In a storm, something must stop our rail carriage from lifting off its track. One such piece sits at each corner, 600 a year in all, and each must hold 150 N upward.

It mounts on the flat end face of the frame, on a 30 mm high crossbeam with an 8 mm T-slot along its mid-height. Take x outward from the carriage's centre line and heights from that slot.

The crossbeam ends at x = 145. A long beam then runs overhead, its underside at -15. The rail's lip has its underside at -35.6, from x = 180 to a wall at 192. Bolt heads over the rail's foot reach up to -51. A guide roller starts 11 mm out from the mounting face, between x = 141 and 179.

In normal running it touches nothing, although the frame's sag can raise it by 1 mm. It lives outdoors.

The roller leaves only 11 mm in front of the beam, so a flat plate suits: 4 mm S235, laser cut, tumbled and zinc plated. No bend is needed.

Two M6 screws at x = 105 and 130 hold it in the slot, and their heads stay short of the roller. The plate passes 4 mm under the long beam and runs out to a toe at x = 190. That gives 10 mm of hold under the lip and leaves 2 mm to the rail's wall. The toe's top lies at -38.1, 2.5 mm below the lip, so 1 mm of sag still leaves 1.5. The screws' play in their holes and in the slot could tilt the toe up by 2.9 mm, so set the 2.5 mm gap with a feeler gauge while tightening them.

The toe is 10 mm deep. With 150 N at its very tip, 15 mm from where the plate deepens, it sees 34 MPa. The outer screw takes about 510 N, since the load hangs well outside the pair. The lower edge clears the bolt heads by 3 mm.

The part in OpenSCAD (millimetres):

```openscad
// Hook. Reaches under the rail's lip.
//
// x runs outward from the carriage's centre line and y up from the slot's middle.
// z = 0 is the middle of the plate's thickness, 2 in front of the cross beam's face.

$fn = 96;

CLEAR = 6.6;  // M6
BEAM = 30;
HALF = BEAM / 2;
GAUGE = 400;
RAIL = 40;
FOOT_H = 40;
TIE = 40;
RAIL_Z = FOOT_H + TIE;
RAIL_TOP = RAIL_Z + RAIL;
BEAM_X = 160;
WHEEL_D = 130;
TYRE_FLAT = 0.4;  // the carriage's weight flattens its tyres by this much
AXLE_Z = RAIL_TOP + WHEEL_D / 2 - TYRE_FLAT;
PILLOW_H = 28;
FRAME_TOP = AXLE_Z - PILLOW_H;
FRAME_Z = FRAME_TOP - HALF;
CROSS_L = 2 * BEAM_X - BEAM;
HOOK_T = 4;
HOOK_SCREW_XS = [105, 130];
HOOK_GAP = 2.5;  // the frame's sag raises the hooks by less than 1
HOOK_TOE = 10;
RAIL_LIP = 26;

inner = HOOK_SCREW_XS[0] - 12;
side = CROSS_L / 2 - 2;
toe = (GAUGE - RAIL) / 2 + 10;
top = RAIL_Z + RAIL_LIP - HOOK_GAP - FRAME_Z;

eps = 0.01;

function xy(p) = [p[0], p[1]];
function unit(v) = v / norm(v);

// The arc that rounds the corner at, between the points before and after it.
function corner(before, at, after, r, steps = $fn / 4) =
    let (
        back = unit(before - at),
        on = unit(after - at),
        half = acos(back * on) / 2,
        centre = at + unit(back + on) * r / sin(half),
        start = at + back * r / tan(half) - centre,
        from = atan2(start[1], start[0]),
        turn = sign(back[1] * on[0] - back[0] * on[1]) * (180 - 2 * half)
    )
    [for (i = [0 : steps])
        let (a = from + turn * i / steps)
        centre + r * [cos(a), sin(a)]];

// A polygon through (x, y, corner radius).
module outline(points) {
    n = len(points);
    polygon([
        for (k = [0 : n - 1])
            each corner(xy(points[(k + n - 1) % n]), xy(points[k]), xy(points[(k + 1) % n]), points[k][2])
    ]);
}

difference() {
    translate([0, 0, -HOOK_T / 2])
        linear_extrude(HOOK_T)
            outline([
                [inner, 14, 3],
                [inner, -14, 3],
                [inner + 32, top - HOOK_TOE, 3],
                [toe, top - HOOK_TOE, 2],
                [toe, top, 2],
                [BEAM_X + HALF, top, 3],
                [BEAM_X, -HALF - 4, 3],
                [side, -HALF - 4, 2],
                [side, 14, 3]
            ]);

    for (x = HOOK_SCREW_XS)
        translate([x, 0, -HOOK_T / 2 - eps])
            cylinder(d = CLEAR, h = HOOK_T + 2 * eps);
}
```
